One of two identical jaws of a small air gripper; 1,600 a year. Origin at its pivot, x toward the tip, y outward.

- Turns on a fixed 3 mm pin in a fork 6.94 mm wide, whose floor is at x = -9.3.
- Driven by a 4 mm roller, 3 mm long, that moves along y = -5 from x = -6.6 to 4.2. The jaw must lie parallel at x = -6 and open 90 degrees at the far end.
- The roller sits in a 3.4 mm slit in an arm 6.6 mm high, which reaches out to y = -2.75. The slit's floor is at y = -9.3.
- A cover lies at x = 8.7 for y below -2.5.
- Finger on the inner face at y = -0.5: two #6-32 screws 8 mm apart, a 3/32 inch dowel midway at x = 18.6.
- Worst load: 150 N from the roller, 67 N at the finger.
- Millions of swings, greased, some dust.

A radial slot turns the roller's straight path into the swing. It lies 39.8 degrees off the jaw's axis, which is where the roller stands with the jaw parallel.

The roller's 150 N makes a line contact of about 980 MPa, so the jaw is 42CrMo4: milled, hardened, then ground on sides, bore and slot flanks, and nickel plated. The slot is 4.05 mm wide and open at the tail. Its inner end is a 4.1 mm round relief, into which the grinding runs out, and 1.1 mm of steel remains to the pivot bore.

Only a 3 mm tongue enters the slit. The rest is 6.85 mm wide, so the fork's cheeks guide it, and the full-width hub stops at 2.6 mm radius to pass the driving arm by 0.15 mm. The tail's 8.9 mm radius clears the fork's floor by 0.4 mm.

The bar is 5 mm thick, threaded right through for the finger screws. A further thread and dowel hole near the pivot take accessories.

The part in build123d (millimetres):

```python
"""Jaw."""

import math
from collections import namedtuple
from build123d import *

Thread = namedtuple("Thread", "d pitch core mouth")
UNC_6 = Thread(3.51, 0.794, 2.7, 4.1)  # #6-32 UNC, ASME B1.1
DRILL_ANGLE = 118
DOWEL_D, DOWEL_MOUTH = 2.38, 2.7  # for 3/32 inch dowels, ASME B18.8.2
DOWEL_DEPTH = 3.7
HEAD_W = 36
PIVOT_Y = 13.5
PIVOT_D = 3
PIVOT_PLAY = 0.03
JAW_L, JAW_T, JAW_W, TAIL_R = 25.6, 5, 6.85, 8.9
JAW_OUT = HEAD_W / 2 - PIVOT_Y
JAW_IN = JAW_OUT - JAW_T
TIP_R, JAW_EDGE, TAIL_LEAD = 0.3, 0.15, 0.4
FINGER_X, FINGER_PITCH = 18.6, 8  # dowel hole, with a finger screw on each side
ROOT_THREAD_X, ROOT_DOWEL_X = -5.4, 4.4
ROOT_TAP, ROOT_DRILL, TAIL_IN = 3.6, 4.8, -0.8  # the tail is a little thicker than the bar
HUB_R, HUB_BLEND, HUB_LEAD = 2.6, 1.7, 0.3
TONGUE_W, HORN, HORN_R, HORN_BLEND = 3, 4.3, 0.2, 5  # the thin lobe that carries the cam slot
LEVER, SETBACK = 5, 6  # a roller lies this far inside and behind its pivot with the jaws parallel
ROLLER_D = 4
CAM_W = ROLLER_D + 0.05
CAM_END, CAM_RELIEF_D = 4.66, 4.1  # the ground flanks run out into a round relief, this far from the pivot
CAM_ANGLE = math.degrees(math.atan2(LEVER, SETBACK))
LEAD = 0.3
HANGING = (Align.CENTER, Align.CENTER, Align.MAX)
SIDES = (1, -1)
PLAIN_FACE = Plane((0, 0, 0), x_dir=(1, 0, 0), z_dir=(0, 0, -1))


def point_length(d):
    """Length of a twist drill's point."""
    return d / 2 / math.tan(math.radians(DRILL_ANGLE / 2))


def drilled(d, depth):
    """A blind hole that ends in the drill's point, at the current locations."""
    Cylinder(d / 2, depth, align=HANGING, mode=Mode.SUBTRACT)
    with Locations((0, 0, -depth)):
        Cone(0, d / 2, point_length(d), align=HANGING, mode=Mode.SUBTRACT)


def countersunk(d, mouth, depth=None):
    """A chamfered hole at the current locations; without a depth, the chamfer alone."""
    Cone(d / 2, mouth / 2, (mouth - d) / 2, align=HANGING, mode=Mode.SUBTRACT)
    if depth:
        Cylinder(d / 2, depth, align=HANGING, mode=Mode.SUBTRACT)


def tapped(thread, depth, drill_depth=None):
    """A chamfered thread at the current locations, with the tap drill's hole below it."""
    countersunk(thread.d, thread.mouth, depth)
    if drill_depth:
        drilled(thread.core, drill_depth)


def corners(sketch, *points):
    """The vertices of a sketch that lie nearest to these points."""
    return [sketch.vertices().sort_by_distance((*p, 0))[0] for p in points]


def on_cam(along, across):
    """A point of the jaw, given along the cam slot from the pivot and across it toward the horn."""
    return tuple(Vector(along, across).rotate(Axis.Z, 180 + CAM_ANGLE))[:2]


def jaw_outline(cam_w=None):
    """Bar and tongue together; with a width, the cam slot too."""
    tail = (-math.sqrt(TAIL_R ** 2 - JAW_OUT ** 2), JAW_OUT)
    horn = on_cam(math.sqrt(TAIL_R ** 2 - HORN ** 2), HORN)
    root = (horn[0] + (JAW_IN - horn[1]) * SETBACK / LEVER, JAW_IN)
    with BuildSketch() as outline:
        with BuildLine():
            Polyline(horn, root, (JAW_L, JAW_IN), (JAW_L, JAW_OUT), tail)
            RadiusArc(horn, tail, TAIL_R)
        make_face()
        fillet(corners(outline, root), HORN_BLEND)
        fillet(corners(outline, horn), HORN_R)
        fillet(corners(outline, (JAW_L, JAW_IN), (JAW_L, JAW_OUT)), TIP_R)
        if cam_w:
            with Locations(on_cam(CAM_END + TAIL_R / 2, 0)):
                SlotCenterToCenter(TAIL_R, cam_w, rotation=CAM_ANGLE, mode=Mode.SUBTRACT)
            fillet(corners(outline, *[on_cam(TAIL_R, s * cam_w / 2) for s in SIDES]), HORN_R)
    return outline.sketch


def jaw_bar():
    """The part of the jaw that has its full width: bar, tail and pivot hub."""
    with BuildSketch() as bar:
        with Locations((0, JAW_IN)):
            Rectangle(2 * JAW_L, 2 * JAW_T, align=(Align.MIN, Align.MIN))
        with Locations((0, TAIL_IN)):
            Rectangle(2 * TAIL_R, 2 * JAW_T, align=(Align.MAX, Align.MIN))
        Circle(HUB_R)
        fillet(corners(bar, (HUB_R, JAW_IN), (-HUB_R, TAIL_IN)), HUB_BLEND)
        add(jaw_outline(), mode=Mode.INTERSECT)
    return bar.sketch


JAW_OUTSIDE = Plane((0, JAW_OUT, 0), x_dir=(1, 0, 0), z_dir=(0, 1, 0))
JAW_INSIDE = Plane.XZ.offset(-JAW_IN)
FINGER_SCREW_XS = [FINGER_X + s * FINGER_PITCH / 2 for s in SIDES]
FINGER_INNER_MOUTH = UNC_6.d + 2 * JAW_EDGE

with BuildPart() as jaw:
    extrude(jaw_bar(), JAW_W / 2, both=True)
    rims = jaw.edges().group_by(Axis.Z)
    chamfer(rims[0] + rims[-1], JAW_EDGE)

    # Chamfers on the tail, which swings through the fork
    with BuildSketch(Plane.XZ.rotated((0, 0, 135))):
        with Locations(*[(TAIL_R, s * JAW_W / 2) for s in SIDES]):
            RegularPolygon(TAIL_LEAD, 4)
    revolve(axis=Axis.Z, revolution_arc=90, mode=Mode.SUBTRACT)

    # Tongue with the cam slot and its relief, and a lead-in on the horn for the driving arm's slit
    extrude(jaw_outline(CAM_W), TONGUE_W / 2, both=True)
    with Locations(on_cam(CAM_END, 0)):
        Cylinder(CAM_RELIEF_D / 2, TONGUE_W, mode=Mode.SUBTRACT)
    with BuildSketch(Plane.XZ.rotated((0, 0, 180 + CAM_ANGLE))):
        with Locations(*[(TAIL_R, s * TONGUE_W / 2) for s in SIDES]):
            RegularPolygon(LEAD, 4)
    revolve(axis=Axis.Z, revolution_arc=45, mode=Mode.SUBTRACT)

    # Pivot bore, whose chamfers hold grease
    with Locations(Plane.XY.offset(JAW_W / 2), PLAIN_FACE.offset(JAW_W / 2)):
        countersunk(PIVOT_D + PIVOT_PLAY, PIVOT_D + 2 * HUB_LEAD, JAW_W)

    # Finger mounting at the tip, tooling holes at the root
    with Locations(JAW_OUTSIDE):
        with Locations(*[(x, 0) for x in FINGER_SCREW_XS]):
            tapped(UNC_6, JAW_T)
        with Locations((FINGER_X, 0)):
            countersunk(DOWEL_D, DOWEL_MOUTH, JAW_T)
        with Locations((ROOT_THREAD_X, 0)):
            tapped(UNC_6, ROOT_TAP)
            Hole(UNC_6.core / 2, ROOT_DRILL)
        with Locations((ROOT_DOWEL_X, 0)):
            countersunk(DOWEL_D, DOWEL_MOUTH)
            drilled(DOWEL_D, DOWEL_DEPTH)
    with Locations(JAW_INSIDE):
        with Locations(*[(x, 0) for x in FINGER_SCREW_XS]):
            countersunk(UNC_6.d, FINGER_INNER_MOUTH)
        with Locations((FINGER_X, 0)):
            countersunk(DOWEL_D, DOWEL_MOUTH)

result = jaw.part
```
